On the drive axle of a heavy cart, a ring must keep the wheel hub and the outer bearing apart, and give the bearing's seal a surface to run on.

- Datum: the hub's side face. The bearing's inner ring begins 40 mm from it.
- The axle is 80 mm m6 there. The hub's bore has a mouth of 87 mm, and a keyway 22 mm wide that runs out through the side face and reaches 47.9 mm from the axis.
- The seal is 100 x 120 x 12 mm to DIN 3760, in nitrile rubber. Its lip runs about 18 mm from the hub, and is pushed over the ring during assembly.
- Axial force through the ring: up to 29 kN, when the wheel scrapes sideways.
- Speed: 17 rpm, with grease inside, and dust and grit outside.
- It should be impossible to fit it the wrong way round.

Yearly need: 240.

The seal decides most of this part. Grit at the lip would wear a groove in soft steel, so the ring is turned from C45, hardened to about 50 HRC and ground to 100 mm outside.

The lip must slide on without damage. Each end therefore has a 20 degree cone that starts at 94 mm diameter and takes up 8.2 mm of length. Between the cones 23.5 mm stays cylindrical, from 8.2 to 31.8 mm. The lip at 18 mm runs well inside that band, and still does if the ring is turned round, so there is no wrong way to fit it.

The length is 40 mm, set by hub and bearing. The bore of 80.1 mm slides over the axle's seat, and 1 mm chamfers help it on. At the hub the ring bears from 87 to 94 mm diameter, which is 995 mm2. The keyway takes 78 mm2 of that and leaves 917 mm2; 29 kN gives 32 MPa.

The part in CadQuery (millimetres):

```python
"""Axle spacer."""

import math
import cadquery as cq

LEAD_IN = 1  # chamfers
WHEEL_W = 180
ROLLER_BORE = 80
HOUSING_S = 102
HOUSING_SHOULDER = 28
BEARING_S = HOUSING_S + HOUSING_SHOULDER
BIG_SEAL = (100, 120, 12)
SEAL_ANGLE = 20
BIG_CONES = (3, 1)


def cone_length(depth):
    return abs(depth) / math.tan(math.radians(SEAL_ANGLE))


SPACER_L, SPACER_BORE = BEARING_S - WHEEL_W / 2, ROLLER_BORE + 0.1
outside = BIG_SEAL[0]
bore = SPACER_BORE
length = SPACER_L
cone = BIG_CONES[0]

sleeve = (
    cq.Workplane("XZ")
    .polyline([
        (bore / 2 + LEAD_IN, 0),
        (outside / 2 - cone, 0),
        (outside / 2, cone_length(cone)),
        (outside / 2, length - cone_length(cone)),
        (outside / 2 - cone, length),
        (bore / 2 + LEAD_IN, length),
        (bore / 2, length - LEAD_IN),
        (bore / 2, LEAD_IN),
    ])
    .close()
    .revolve(360, (0, 0, 0), (0, 1, 0))
)

result = sleeve
```
